This lid closes the flat suction duct between filter and fan in a floor robot, against a vacuum of 2,000 Pa; 100,000 are needed a year. Measured in mm from the fan's axis and the duct's rim, the ABS duct's outline 9.7 below the rim, from where it draws in by 1°, is a band drawn round a 24 mm radius on that axis and a box from -56 to 38 across and 42 to 58.5 rearward with 2.2 mm corners, its walls are 1.4 thick at the rim, and its rear wall is open at the top from -52.5 to 34.5. A foam gasket pressed on from the rear needs backing up to 1.5 above the rim, and the robot's roof lies 2.0 above it.

Roof and gasket leave one thickness: 1.5 mm backs the foam to its top edge and keeps 0.5 mm to the roof. For the vacuum that is strong enough but, without a deep rib, not stiff enough at the rear. The edge is held all round except at the rear, where it spans 87 mm with no wall below. Taken as a square plate of that width, hinged on three sides and without a rib, 1.5 mm of ABS (plate stiffness about 750 N mm) bends there by 0.0129 x 0.002 x 87^4 / 750, or 2 mm, under 2,000 Pa. The true lid bends less, as it narrows toward the fan and has a rib, and the stress stays below 10 MPa, where ABS yields at about 40. But 2 mm down, the edge would end 0.5 below the rim, and the foam needs backing up to 1.5 above it. The rib is therefore 6 mm deep along the open rear. Together with 15 mm of the plate's width it has a second moment of area of about 92 mm^4. Under a quarter of the square's load, 3.8 N, it bends by 3.8 x 87^3 / (60 x 2,300 x 92), or 0.2 mm, which the foam follows. It still ends 3 mm above the openings through which the filter's air comes.

A rib, 1.2 mm wide and 1.5 deep, runs round the underside just inside the duct's walls. It places the lid for welding. Along the open rear, where the edge has no wall to rest on, 1.5 would stiffen it too little, so there the rib goes down 6 mm.

The plate is 0.2 mm smaller all round than the duct's outline lower down. The duct's draft takes off nearly as much up to the rim, so lid and rim lie flush under the gasket. Lid and duct are both ABS and weld together, which seals the joint without screws or a second gasket. Flat on flat, though, ultrasonic welding does not reliably melt them into a tight seam. A pointed ridge on the underside, 0.4 mm high and 0.5 wide at its root, therefore runs along the middle of the rim and stops at the open rear. It melts first: its section of 0.11 mm^2, spread over the 1.4 mm rim, makes a film of 0.08 mm, so at least 0.4 mm remains to the roof. Injection moulded, it parts at its flat underside and needs no slides.

CAD program (CadQuery, mm):

```python
"""Duct cover, drawn in the robot's coordinates: the fan's axis stands at x 22, y -6, the duct's rim lies at z 69.7, and +y points to the rear."""

import math
import cadquery as cq

THIN = 1.5
DRAFT = 1
FAN = (22, -6)
DUCT_TOP = 69.7
DUCT_X = (-34, 60)
DUCT_Y = (36, 52.5)
OPEN_X = (-30.5, 56.5)  # between these the duct has no rear wall under the lid

LOCATOR = 1.5  # depth
RIDGE = 0.4  # depth
RIDGE_DRAFT = 30


def tan(a):
    return math.tan(math.radians(a))


def polar(r, a, about=(0, 0)):
    return about[0] + r * math.cos(math.radians(a)), about[1] + r * math.sin(math.radians(a))


def heading(a, b):
    return math.degrees(math.atan2(b[1] - a[1], b[0] - a[0]))


def hull(z, *circles):
    """The outline of a band drawn tight round circles (x, y, r), given counterclockwise."""
    runs = []
    for a, b in zip(circles, circles[1:] + circles[:1]):
        out = heading(a, b) - math.degrees(math.acos((a[2] - b[2]) / math.dist(a[:2], b[:2])))
        runs.append((out, a, b))
    out, a, _ = runs[0]
    outline = cq.Workplane("XY", origin=(0, 0, z)).moveTo(*polar(a[2], out, a))
    for (out, _, b), (onward, _, _) in zip(runs, runs[1:] + runs[:1]):
        turn = (onward - out) % 360
        outline = outline.lineTo(*polar(b[2], out, b)).threePointArc(
            polar(b[2], out + turn / 2, b), polar(b[2], out + turn, b)
        )
    return outline.close()


def rect(z, x0, x1, y0, y1):
    return cq.Workplane("XY", origin=((x0 + x1) / 2, (y0 + y1) / 2, z)).rect(x1 - x0, y1 - y0)


def duct_plan(z, inset=0):
    r = 2.2 - inset
    left, right = DUCT_X[0] + 2.2, DUCT_X[1] - 2.2
    front, rear = DUCT_Y[0] + 2.2, DUCT_Y[1] - 2.2
    return hull(z, (*FAN, 24 - inset), (right, front, r), (right, rear, r), (left, rear, r), (left, front, r))


lid = duct_plan(DUCT_TOP, 0.2).extrude(THIN, taper=DRAFT)

# locates it for welding
locator = duct_plan(DUCT_TOP, 1.7).extrude(-LOCATOR, taper=DRAFT).cut(
    duct_plan(DUCT_TOP - LOCATOR, 1.7)
    .offset2D(-1.2 + LOCATOR * tan(DRAFT), "intersection")
    .extrude(LOCATOR, taper=DRAFT)
)

# stiffens the open rear edge behind the gasket
stiffener = rect(DUCT_TOP, OPEN_X[0] - 1, OPEN_X[1] + 1, DUCT_Y[1] - 2.9, DUCT_Y[1] - 1.7).extrude(-6, taper=DRAFT)

# pointed ridge that melts into the rim
flare = RIDGE * tan(RIDGE_DRAFT)
ridge = (
    duct_plan(DUCT_TOP, 0.6)
    .extrude(-RIDGE, taper=RIDGE_DRAFT)
    .cut(duct_plan(DUCT_TOP - RIDGE, 1.1 - flare).extrude(RIDGE, taper=RIDGE_DRAFT))
    .cut(
        rect(DUCT_TOP - RIDGE, OPEN_X[0] - flare, OPEN_X[1] + flare, DUCT_Y[1] - 3 - flare, DUCT_Y[1] + flare)
        .extrude(RIDGE, taper=RIDGE_DRAFT)
    )
)

result = lid.union(locator).union(stiffener).union(ridge)
```
